- Two of these, one on each side, hold the pivot of an air clamp's arm above a steel blade.
- Datum: the pivot's centre. The blade is 18.3 mm thick; its top edge lies 30 below the pivot, from 2 to 42 ahead of it. Below that, its faces are free down to 90.
- The pivot pin is 12 mm across and 40 long, centred on the blade. It is pressed into the arm and turns in the cheeks.
- Between the cheeks turn an arm 15 thick and two washers of 1.5, which are 24 across.
- The clamp pulls the pin upward with up to 2.1 kN, thousands of times a week.
- Weld spatter falls on it.
- 2,000 a year.

Each cheek takes half the pull, 1.05 kN. On a 12 mm pin and 9.53 mm of plate that is 9 MPa, so wear and alignment matter more than strength.

The cheek lies flat on the blade's side. The blade itself therefore sets the gap of 18.3, which leaves the arm and its washers 0.3 mm of play. The cheek reaches 75 mm below the pivot, so it laps the blade by 45 and has long edges to weld. Above, it ends in a rounded eye with 12 mm of metal over the hole. Two cheeks and the blade measure 37.4 mm, so the 40 mm pin passes both.

It is laser-cut from mild steel. The 12.1 hole is drilled only after welding, through both cheeks in line, because welding would pull holes made earlier apart. Blackening comes last.

The part in CadQuery (millimetres):

```python
"""Hinge cheek, drawn about the pivot's axis: x ahead, z up. y = 0 is the middle of its own thickness, 13.9 to the side of the pivot's centre."""

import cadquery as cq

CLAMP_PIN = 12
CHEEK = 9.53
HINGE_CHEEK = [(-18, -10), (0, -75), (40, -75), (18, 18), (-18, 18)]

result = (
    cq.Workplane("XZ")
    .polyline(HINGE_CHEEK)
    .close()
    .extrude(CHEEK / 2, both=True)
    .edges("|Y")
    .edges("<Z")
    .fillet(6)
    .edges("|Y")
    .edges(">Z")
    .fillet(17)
    .faces("<Y")
    .workplane(origin=(0, 0, 0))
    .hole(CLAMP_PIN + 0.1)
)
```
